We need the centre of a barrow wheel, 100,000 a year, to carry a 3.50-8 tyre with an inner tube at 2 bar. From the wheel's middle plane, the bead seats end 31.75 mm out on either side, at 202.4 mm diameter with a 5 degree taper, and flanges hold the beads there. The tyre must go on with levers, and its valve needs an 11 mm hole. The hub is 76 mm long with a 25 mm bore. A plastic bush goes 20 mm into each end, with an outside that tapers by 0.5 degrees a side and two lugs 4 mm wide and 5 mm deep; a fixed 20 mm sleeve runs right through. The wheel carries about 960 N, and more over kerbs, in wet, frost and sun. Cost matters more than looks.

One moulding in PP-GF30 gives seats, web and hub without welding or rust. Two mould halves form the web, which is folded: six pockets open to each side, with walls about 3 mm thick, so it is stiff sideways without thick sections. Two slides form the tyre's channel.

The air pushes the flanges outward for good, so the seats are about 4 mm thick, the flanges 4 to 5 mm, and the inside corners round: 3 mm at the bead heels, 10 mm in the well. Small ribs back the rim between the spokes. The well drops to 164 mm diameter, which gives the bead slack as it is levered on.

The plastic enters through a disc in the middle of the bore. It is drilled out to 23 mm, clear of bushes and sleeve. The valve hole is drilled too. Notches 4.4 mm wide in the hub's ends take the lugs.

The part in FreeCAD (millimetres):

```python
"""Wheel centre."""

import FreeCAD as App
import Part
from FreeCAD import Vector
from math import radians, sin, tan

SEAT_R, SEAT_TAPER, SEAT_HALF = 101.2, 5, 31.75  # 8 inch bead seat, 2.5 inch between the flanges
VALVE_HOLE = 11
WALL, SEAT_WALL, FLANGE_T, DRAFT = 3, 4.5, 4, 1  # seats and flanges bear the air's pressure
FLANGE_R, WELL_R, WEB_HALF = 114, 82, 30
WELL_HALF, SEAT_FROM = 8.5, 22  # drop centre for fitting the tyre
HEEL_R, WELL_CORNER_R = 3, 10  # the air pulls the channel's inside corners open, so they are round
SPOKES, RIB_ANGLES, RIB_T = 6, (-15, -5, 5, 15), 2.5  # the rim's ribs stand in each pocket
FLANGE_FACE = SEAT_HALF + 1 + FLANGE_T
HUB_BORE = 25
HUB_L = 76
BORE_DRAFT = 0.5  # the hub's bore and the bushes' outsides have the same taper
GATE_T, GATE_BORE = 2, 23  # a disc gate in the hub's middle, clear of bushes and sleeve, is drilled out to a ring
HUB_WAIST = HUB_BORE - (HUB_L - GATE_T) * tan(radians(BORE_DRAFT))
LUG_W, LUG_L, LUG_PLAY = 4, 5, 0.4  # two lugs key each bush to the hub

ORIGIN, X_AXIS, Z_AXIS = Vector(0, 0, 0), Vector(1, 0, 0), Vector(0, 0, 1)


def polygon(points):
    """A closed outline in the XZ plane, from radius and z."""
    corners = [Vector(r, 0, z) for r, z in points]
    return Part.makePolygon([*corners, corners[0]])


def turned(outline):
    """The outline's face, revolved about z."""
    return Part.Face(outline).revolve(ORIGIN, Z_AXIS, 360)


def frustum(base, top):
    """A solid between two outlines that have parallel sides."""
    sides = [(base[i - 1], base[i], top[i], top[i - 1]) for i in range(len(base))]
    faces = [Part.Face(Part.makePolygon([*points, points[0]])) for points in (base, top, *sides)]
    return Part.Solid(Part.Shell(faces))


def drafted_block(length, width, height):
    """A block from z = 0 to the height, centred on z, that narrows away from z = 0."""
    inset = abs(height) * tan(radians(DRAFT))

    def rectangle(x, y, z):
        return [Vector(-x, -y, z), Vector(x, -y, z), Vector(x, y, z), Vector(-x, y, z)]

    return frustum(rectangle(length / 2, width / 2, 0), rectangle(length / 2 - inset, width / 2 - inset, height))


def corner_arc(before, corner, after, radius):
    """The arc that rounds the corner between two straight lines."""
    u, v = (before - corner).normalize(), (after - corner).normalize()
    half = u.getAngle(v) / 2
    middle = corner + (u + v).normalize() * (radius / sin(half) - radius)
    return Part.Arc(corner + u * (radius / tan(half)), middle, corner + v * (radius / tan(half)))


def rim_channel():
    """Half of the channel that holds the tyre, as radius and z: well, bead seat, flange."""
    toe = SEAT_R - (SEAT_HALF - SEAT_FROM) * tan(radians(SEAT_TAPER))
    return [(WELL_R, 0), (WELL_R, WELL_HALF), (toe, SEAT_FROM), (SEAT_R, SEAT_HALF), (FLANGE_R, FLANGE_FACE - FLANGE_T)]


def spoke_pocket(core, radius, depth):
    """A drafted pocket of the folded web, open to +z, along x, between two radii."""
    half = radians(90 / SPOKES)
    apex = (WALL / 2 - WEB_HALF * tan(radians(DRAFT))) / sin(half)
    inset, floor = depth * tan(radians(DRAFT)), WEB_HALF - depth

    def triangle(tip, z):
        end = apex + FLANGE_R
        return [Vector(tip, 0, z), *[Vector(end, side * (end - tip) * tan(half), z) for side in (-1, 1)]]

    wedge = frustum(triangle(apex, WEB_HALF), triangle(apex + inset / sin(half), floor))
    # drawn at -x, so that the ring's seam stays out of the pocket
    ring = turned(polygon([(-core, WEB_HALF), (-radius, WEB_HALF), (inset - radius, floor), (-core - inset, floor)]))
    return wedge.common(ring)


def rim_rib():
    run, rise = SEAT_R - WELL_R, SEAT_FROM - WELL_HALF
    x, z = WELL_R, WELL_HALF + 1
    below = Part.Face(polygon([(x - run, z - rise), (x + 2 * run, z - rise), (x + 2 * run, z + 2 * rise)]))
    below = below.translated(Vector(0, -RIB_T, 0)).extrude(Vector(0, 2 * RIB_T, 0))
    rib = drafted_block(SEAT_R - WELL_R, RIB_T, WEB_HALF - WELL_HALF)
    return rib.translated(Vector((WELL_R + SEAT_R - WALL) / 2, 0, WELL_HALF)).cut(below)


def lugs(length, play=0):
    """A drafted bar across the hub's end, under z = 0: the bush's lugs, or with play the hub's notches for them."""
    return drafted_block(LUG_W + play, length, -LUG_L - play)


def copies(part, locations):
    """The part at each of the locations."""
    shapes = []
    for location in locations:
        shape = part.copy()
        shape.Placement = location.multiply(shape.Placement)
        shapes.append(shape)
    return shapes


def turn(axis, angle):
    return App.Placement(ORIGIN, App.Rotation(axis, angle))


valve_hole = True

hub, seat = HUB_BORE / 2, SEAT_R - SEAT_WALL
pockets = [
    turn(Z_AXIS, (k + 1) * 180 / SPOKES).multiply(turn(X_AXIS, 180 * (k % 2))) for k in range(2 * SPOKES)
]  # on alternate sides
seam_angle = 90 / SPOKES  # seams of the revolved parts lie inside a wall between pockets

# hub and web
half_web = [(WELL_R - 1, WELL_HALF), (WELL_R + 0.2, WELL_HALF + 2),
            (WELL_R - 0.2, WEB_HALF), (hub + WALL - 0.2, WEB_HALF), (hub + WALL - 0.4, HUB_L / 2), (hub, HUB_L / 2),
            (HUB_WAIST / 2, GATE_T / 2), (GATE_BORE / 2, GATE_T / 2)]
centre = turned(polygon([*half_web, *[(r, -z) for r, z in reversed(half_web)]]))
centre = centre.rotated(ORIGIN, Z_AXIS, seam_angle)
# only the web's outer end is opened here, the rest of each pocket once the rim is on
centre = centre.cut(copies(spoke_pocket(WELL_R - 2 * WALL, SEAT_R, WEB_HALF), pockets))

middle, well, toe, heel, flange = [Vector(r, 0, z) for r, z in rim_channel()]
well_arc = corner_arc(middle, well, toe, WELL_CORNER_R)
heel_arc = corner_arc(toe, heel, flange, HEEL_R)
chamfer = 0.8
inner = Vector(WELL_R - 5, 0, WELL_HALF)
half_rim = [
    well_arc.toShape(),
    *Part.makePolygon([well_arc.EndPoint, toe, heel_arc.StartPoint]).Edges,
    heel_arc.toShape(),
    *Part.makePolygon([
        heel_arc.EndPoint,
        flange + (heel - flange).normalize() * chamfer,
        Vector(FLANGE_R, 0, FLANGE_FACE - FLANGE_T + chamfer),
        Vector(FLANGE_R, 0, FLANGE_FACE - chamfer),
        Vector(FLANGE_R - chamfer, 0, FLANGE_FACE),
        Vector(seat + 0.3, 0, FLANGE_FACE),
        Vector(seat, 0, SEAT_FROM + 0.5),
        inner,
    ]).Edges,
]
other_half = [edge.mirror(ORIGIN, Z_AXIS) for edge in half_rim]
across = [Part.makeLine(p, Vector(p.x, 0, -p.z)) for p in (well_arc.StartPoint, inner)]
rim = turned(Part.Wire(Part.sortEdges([*half_rim, *other_half, *across])[0]))
centre = centre.fuse(rim.rotated(ORIGIN, Z_AXIS, seam_angle))

centre = centre.cut(copies(spoke_pocket(hub + WALL, WELL_R - WALL + 0.4, 2 * WEB_HALF - WALL), pockets))
ribs = [pocket.multiply(turn(Z_AXIS, angle)) for pocket in pockets for angle in RIB_ANGLES]
centre = centre.fuse(copies(rim_rib(), ribs))

notch = lugs(2 * HUB_BORE, LUG_PLAY).translated(Vector(0, 0, HUB_L / 2))
centre = centre.cut(copies(notch, [turn(X_AXIS, angle) for angle in (0, 180)]))

if valve_hole:
    centre = centre.cut(Part.makeCylinder(VALVE_HOLE / 2, 4 * WALL, Vector(WELL_R - 2 * WALL, 0, 0), X_AXIS))

result = centre.removeSplitter()
Part.show(result)
```
